A heavy chain turns a wine press drum at 1 rpm, pulling 42 kN. Hands must be kept out of it below the shroud. Depth counts from the frame's face toward the drum, y from the drum's axis, z from the floor, in mm.

- Chain: 610 radius round the axis (z 1,612) and 108 round a pinion at y −452, z 620. The pinion shifts by −45 to +20 in y.
- Depth: chain to 85, pinion bolt to 93.5. Pipes on the drum turn from 180 on.
- A drum skirt of 1,010 diameter turns through the guard's plane.
- A 1.5 mm plate on the frame closes the back, except where both z is under 810 and y under −40. There the motor plate closes it, 5 mm behind the frame's face.
- Two posts end at depth 103.5, with M8 threads at y −690, z 700 and y −110, z 560.
- The shroud begins at z 1,459. Its drum-side wall stands at depth 168 to 170, its side walls at y ±714 to ±716. The drum-side wall is cut out round the skirt, to 542 radius above the axis and to y ±542 below it.
- Removal: with a tool, toward the drum and down, the drum staying in place.
- Daily hosing.
- 20 a year.

One sheet covers the drum side of the chain. Its sides and bottom fold back to the frame, its top edge toward the drum. It is 1.5 mm stainless 304, laser cut and bent, which suits 20 a year and daily hosing.

The face stands 105 mm off the frame, which leaves 10 mm to the pinion's bolt. Four edges are folded back by 102 mm. They close the sides and bottom to within 1.5 mm of the back plate and 8 mm of the motor plate, where the chain stays over 40 mm away, and stiffen the thin face.

The skirt passes through a round cut-out of 513 mm radius, with 8 mm of play. The guard's top edge lies at 1,450 mm, well below the axis, so the cut-out is open upward and widest at the top: 973 mm, where the skirt measures 957 mm. To leave the posts, the guard moves 101 mm, and its face then stands 206 mm off the frame, where the drum's pipes turn. So the drum is first stopped and locked off with its hatch on top, which holds the pipes above the guard. At full height the folded top edge would strike the drum's end by 37 mm on that move. So the guard first drops 400 mm, which its open top allows, and then passes the drum's end with 39 mm of play. It comes away with the drum in place.

Four M8 bolts hold it, in 9 mm holes. The two lower ones wouldn't do alone. The top corner at y 716 lies 1,060 mm from the line through them, the bottom corner at y −716 only 230 mm, with 8 mm of air behind it. A hand could pull the top corner about 8 × 1,060 / 230 = 37 mm off without a tool, as the sheet bends round the bolts. So the other two sit at y −690 and y 640, both at z 1,400, within 91 mm of the top corners. The frame's designer is asked for two more posts there, with M8 threads and ending at depth 103.5 like the others.

The shroud's wall stands 63 mm nearer the drum than the face, so over a plain top edge a hand could reach up between them to the chain, 20 mm behind. The top edge is therefore folded into a shelf on each side of the skirt, 65 mm deep toward the drum, which ends 10 mm short of the drum's pipes. The top corners lie at y ±716, right under the shroud's side walls; 24 mm further in or out, a hand could pass beside them. That leaves 9 mm under the shroud's walls, at least 83 mm from the chain. The frame's designer is asked to give the back plate the guard's outline, with its top corners at y ±716 too.

The shelves don't close the shroud's own cut-out round the skirt, which leaves 37 mm above the axis and up to 61 mm below it, enough for a hand. The shroud's designer is asked for plates, bolted to its drum-side wall, that follow the skirt with 8 mm of play, down to the wall's lower edge. They come off before the shroud is lifted.

CAD program (OpenSCAD, mm):

```openscad
// Chain guard. x counts from the drum's middle toward the frame, whose face lies at RIGHT_X:
// depth = RIGHT_X - x. y counts from the drum's axis, z from the floor.

$fn = 96;

AXIS_Z = 1612;
SKIRT_R = 505;
SKIRT_END = 2272;
RIGHT_X = 2345;

CHAIN_GUARD_X = SKIRT_END - 32;
CHAIN_GUARD_POSTS = [[-690, 700], [-110, 560], [-690, 1400], [640, 1400]];
CHAIN_GUARD_EDGE = [[-716, 1450], [-716, 470], [-160, 470], [560, 1090], [716, 1450]];

t = 1.5;                // sheet
inside_r = 1.5;         // inside radius on the brake
radius = inside_r + t;  // outside radius, and setback of a square bend
reach = RIGHT_X - CHAIN_GUARD_X - 3;
gap = 2;
last = 3;               // flanges stand on edges 0 to last; the top folds toward the drum
top = CHAIN_GUARD_EDGE[0].y;
shelf_reach = 65;       // from the face to the far side of the shroud's wall
eps = 0.01;

function heading(k) =
    let (d = CHAIN_GUARD_EDGE[k + 1] - CHAIN_GUARD_EDGE[k]) atan2(d.y, d.x);

// A bend is relieved where it meets another.
function relief(k) =
    max(radius / 3, radius * tan((heading(k) - heading(k - 1)) / 2)) + t;

function arc(r, from, to, steps = 24) =
    [for (i = [0 : steps])
        let (a = from + (to - from) * i / steps)
        [radius + r * cos(a), radius + r * sin(a)]];

// Flat of the face, set back from its bends.
module face_flat() {
    beyond = 2 * CHAIN_GUARD_EDGE[4] - CHAIN_GUARD_EDGE[3];
    intersection() {
        offset(delta = -radius)
            polygon([
                [CHAIN_GUARD_EDGE[0].x, beyond.y],
                CHAIN_GUARD_EDGE[1],
                CHAIN_GUARD_EDGE[2],
                CHAIN_GUARD_EDGE[3],
                beyond
            ]);
        translate([-1000, 0])
            square([2000, top - radius]);
    }
}

// Quarter bend, running into the flats on both sides.
module bend_profile() {
    polygon(concat(
        arc(radius, 180, 270),
        [[radius + eps, 0], [radius + eps, t]],
        arc(inside_r, 270, 180),
        [[t, radius + eps], [0, radius + eps]]
    ));
}

// Flange on edge k with its bend; neighbours stop gap short of their shared corner.
module flange(k) {
    length = norm(CHAIN_GUARD_EDGE[k + 1] - CHAIN_GUARD_EDGE[k]);
    start = k > 0
        ? [[gap, reach], [gap, 3 * gap], [radius / 3, radius]]
        : [[0, reach], [0, radius]];
    end = k < last
        ? [[length - radius / 3, radius], [length - gap, 3 * gap], [length - gap, reach]]
        : [[length, radius], [length, reach]];
    bend_start = k > 0 ? relief(k) : radius + t;
    bend_end = length - (k < last ? relief(k + 1) : radius / tan(heading(k)) + (radius + t) / sin(heading(k)));

    translate(CHAIN_GUARD_EDGE[k])
        rotate(heading(k)) {
            translate([0, t, 0])
                rotate([90, 0, 0])
                    linear_extrude(t)
                        polygon(concat(end, start));
            translate([bend_start, 0, 0])
                rotate([90, 0, 90])
                    linear_extrude(bend_end - bend_start)
                        bend_profile();
        }
}

// Shelf beside the skirt, folded from the top edge toward the drum; its bend stops short of the side's.
module shelf() {
    inner = sqrt(pow(SKIRT_R + 8, 2) - pow(AXIS_Z - top, 2));
    outer = CHAIN_GUARD_EDGE[4].x;
    root = outer - 2 * radius;

    translate([0, top, t])
        rotate([180, 0, 0]) {
            translate([0, t, 0])
                rotate([90, 0, 0])
                    linear_extrude(t)
                        polygon([
                            [inner, radius],
                            [root, radius],
                            [outer, 3 * gap],
                            [outer, shelf_reach + t],
                            [inner, shelf_reach + t]
                        ]);
            translate([inner, 0, 0])
                rotate([90, 0, 90])
                    linear_extrude(root - inner)
                        bend_profile();
        }
}

translate([CHAIN_GUARD_X, 0, 0])
    rotate([90, 0, 90])
        union() {
            linear_extrude(t)
                difference() {
                    face_flat();
                    translate([0, AXIS_Z])
                        circle(SKIRT_R + 8, $fn = 360);
                    for (p = CHAIN_GUARD_POSTS)
                        translate(p)
                            circle(d = 9);
                }
            for (k = [0 : last])
                flange(k);
            shelf();
            mirror([1, 0, 0])
                shelf();
        }
```
